In a block of three current sensors, this link joins the winding ends of two neighbouring rings to form the star point, and is then buried in cast resin. The rings lie in one plane with centres 107 mm apart; each winding's flat face runs from radius 38.5 to 48.5, which leaves 10 mm between neighbours, and the 0.35 mm wires are soldered to the link. It carries 0.1 A in service and at most 8 A for 1 s in a fault, and 4,000 are needed a year.

What matters here is a surface that solders easily and a strip that stays put while resin is poured round it. Brass C260, 1 mm thick and tinned, does both, and is stiff enough to bridge the 10 mm gap without support.

The link is 26 mm long, so it rests on 8 mm of each winding and stays inside the winding's 10 mm face. It is 6 mm wide, which gives room for a solder joint beside the wire. The section is 6 mm²: even 8 A is only 1.3 A/mm².

It is laser-cut from strip, as 4,000 small blanks do not call for a die. The corners have 1 mm radii and the edges are tumbled, so that they do not cut the winding's enamel.

The model, in build123d:

```python
"""Star link."""

from functools import cache
from build123d import *

PHASE_PITCH = 107


def raised(sketch, z0, z1, on=Plane.XY, mode=Mode.ADD, draft=0):
    """A sketch extruded from z0 to z1 above a plane."""
    extrude(on.offset(z0) * sketch, abs(z1 - z0), dir=on.z_dir * (1 if z1 > z0 else -1), taper=draft, mode=mode)


def outline(points, r=0):
    """A polygon with all corners rounded by r; a third number rounds that corner alone."""
    corners = [p[:2] for p in points]
    area = sum(a[0] * b[1] - b[0] * a[1] for a, b in zip(corners, corners[1:] + corners[:1]))
    with BuildSketch() as s:
        Polygon(*(corners if area > 0 else corners[::-1]), align=None)
        if r:
            fillet(s.vertices(), r)
        for x, y, radius in (p for p in points if len(p) > 2):
            fillet(s.vertices().sort_by_distance((x, y, 0))[0], radius)
    return s.sketch


def oblong(x, y, r=0):
    return outline([(x[0], y[0]), (x[1], y[0]), (x[1], y[1]), (x[0], y[1])], r)


def centred(wide, high, r=0, at=(0, 0)):
    return oblong((at[0] - wide / 2, at[0] + wide / 2), (at[1] - high / 2, at[1] + high / 2), r)


RING_D = (81, 93)
RING_R = sum(RING_D) / 4
STAR_T = 1


@cache
def make_star_link():
    """Joins the ends of two windings."""
    with BuildPart() as p:
        raised(centred(PHASE_PITCH - 2 * RING_R + 6, 6, 1), 0, STAR_T)
    return p.part


result = make_star_link()
```
